This is the magnet body of a motor's holding brake: with a 90 V, 12 W coil it must pull a flat steel ring, 32 to 104 mm across, over 0.2 mm against six springs of 73 N. Measured from the housing web it stands on, the web has a 42 mm bore and three M4 threads on a 92 circle at 90, 210 and 330 degrees; the same circle holds the springs (7 across, 13.2 long as fitted) every 60 degrees from 0, and three spacers at 30, 150 and 270 with M4 screws and 5.9 mm spigots 2.5 long. The coil's bobbin is 52.4 to 79.6 across and 19.8 high, with leads to a socket outside at 75 degrees; a shaft up to 25 mm across turns in the middle, its 30 mm hub begins 21 up, an earth screw and a plug stand 49.7 from the axis up to 10 high, and the room is 117 across. Yearly need: 10,000.

Flux wants soft iron, and a round body with a ring groove is turning and milling work, so I take mild steel bar, zinc-plated against rust.

The groove is 52 to 80 mm across and 21 deep, which leaves 5 mm of back in a height of 26. At 1.6 T that back carries 2π × 26 × 5 mm² × 1.6 T = 1.3 mWb. Spread over the inner and outer pole faces, it pulls more than 700 N against 438 N of springs.

Spring pockets 7.5 wide and 13 deep leave 2.25 mm of wall to the groove and to the rim. The foot is cut to 99 mm for 11 mm of height, which clears the plug and earth screw and stops below the pockets.

A 32 mm recess, 5.7 deep, takes the hub's nose with 0.7 mm to spare at its end. A 2 mm spigot centres the cup in the web. The coil's leads leave by a 4 mm hole through the foot, below a flat on the rim where the socket is bonded.

CAD program (CadQuery, mm):

```python
"""Field cup."""

import math
import cadquery as cq

SPIGOT_PLAY = 0.04
LEAD_IN = 0.5  # chamfer of bores, spigots and seats
WEB_BORE = 42
BRAKE_Z, CUP_D, CUP_H, CUP_BORE, CUP_SPIGOT = 97, 104, 26, 28, 2
CUP_FOOT_D, CUP_FOOT_H, CUP_RECESS = 99, 11, 5.7  # room for the phase plug and the earth screw, and for the hub's nose
POT_ID, POT_OD, POT_DEPTH = 52, 80, 21  # the coil's groove
BRAKE_COIL_D = 78.5
BRAKE_PCD, SPACER_ANGLE, FIXING_ANGLE, SPRINGS = 92, 30, 90, 6
SPRING_POCKET_D = 7.5
SPRING_POCKET = 13
ARMATURE_BORE = 32
SPACER_SEAT_D = 6
SPACER_SEAT = 2.7
OUTLET_ANGLE, OUTLET_Z, OUTLET_D = 75, 105.5, 4  # the coil's leads leave here
CUP_FLAT = 51.7  # the coil's socket is bonded to it
SCREWS = {2.5: (0.45, 2.7, 4.5, 2.5, 2), 3: (0.5, 3.4, 5.5, 3, 2.5), 4: (0.7, 4.5, 7, 4, 3), 5: (0.8, 5.5, 8.5, 5, 4), 6: (1, 6.6, 10, 6, 5)}  # ISO 4762
SPACER_THREAD = 13.5


def tan(degrees):
    return math.tan(math.radians(degrees))


def polar(radius, degrees):
    return radius * math.cos(math.radians(degrees)), radius * math.sin(math.radians(degrees))


def circle_of(pcd, count, start=0):
    return [polar(pcd / 2, start + k * 360 / count) for k in range(count)]


def turned(points):
    """An outline of (radius, z), revolved about the z axis."""
    return cq.Workplane("XZ").polyline(points).close().revolve(360, (0, 0, 0), (0, 1, 0))


def tap_drill(d):
    return round(d - SCREWS[d][0], 2)


def drill_depth(d, depth):
    """Full-diameter depth of the hole under a thread."""
    return depth + 2 * SCREWS[d][0]


def tapped(d, depth):
    """A blind tapped hole from z = 0 down, with its tap drill's point."""
    core, floor = tap_drill(d) / 2, drill_depth(d, depth)
    return turned([(0, 0), (d / 2, 0), (d / 2, -depth), (core, -depth), (core, -floor), (0, -floor - core / tan(70))])


BRAKE_FIXINGS = circle_of(BRAKE_PCD, 3, FIXING_ANGLE)
SPACERS = circle_of(BRAKE_PCD, 3, SPACER_ANGLE)
SPRING_SEATS = circle_of(BRAKE_PCD, SPRINGS)


def cup_foot():
    """(radius, z) along the cup's spigot, back and foot, to its full diameter."""
    r, foot, nose = CUP_D / 2, CUP_FOOT_D / 2, (WEB_BORE - SPIGOT_PLAY) / 2
    return [(nose - LEAD_IN, -CUP_SPIGOT), (nose, LEAD_IN - CUP_SPIGOT), (nose, 0), (foot - LEAD_IN, 0), (foot, LEAD_IN), (foot, CUP_FOOT_H), (r - LEAD_IN, CUP_FOOT_H), (r, CUP_FOOT_H + LEAD_IN)]


def cup_bore():
    """(radius, z) down the cup's bore from the pole face."""
    recess, floor = ARMATURE_BORE / 2, CUP_H - CUP_RECESS
    return [(recess + LEAD_IN, CUP_H), (recess, CUP_H - LEAD_IN), (recess, floor), (CUP_BORE / 2, floor), (CUP_BORE / 2, -CUP_SPIGOT)]


def outlet(z, length):
    """The hole for the brake coil's leads, drawn from the coil outward."""
    hole = cq.Workplane("YZ", origin=(BRAKE_COIL_D / 2 - 1, 0, z)).circle(OUTLET_D / 2).extrude(length)
    return hole.rotate((0, 0, 0), (0, 0, 1), OUTLET_ANGLE)


r = CUP_D / 2
pole_face = cq.Workplane("XY", origin=(0, 0, CUP_H))
flat = (
    cq.Workplane("XY")
    .box(5, 20, CUP_H, centered=(False, True, False))
    .translate((CUP_FLAT, 0, 0))
    .rotate((0, 0, 0), (0, 0, 1), OUTLET_ANGLE)
)

cup = (
    turned([*cup_foot(), (r, CUP_H - LEAD_IN), (r - LEAD_IN, CUP_H), *cup_bore()])
    .cut(flat)
    .cut(pole_face.circle(POT_OD / 2).circle(POT_ID / 2).extrude(-POT_DEPTH))
    .cut(pole_face.pushPoints(SPRING_SEATS).circle(SPRING_POCKET_D / 2).extrude(-SPRING_POCKET))
    .cut(pole_face.pushPoints(BRAKE_FIXINGS).circle(SCREWS[4][1] / 2).extrude(-CUP_H))
)
for x, y in SPACERS:
    cup = cup.cut(tapped(4, SPACER_THREAD).translate((x, y, CUP_H)))
cup = (
    cup
    .cut(pole_face.pushPoints(SPACERS).circle(SPACER_SEAT_D / 2).extrude(-SPACER_SEAT))
    .cut(outlet(OUTLET_Z - BRAKE_Z, r))
)

result = cup
```
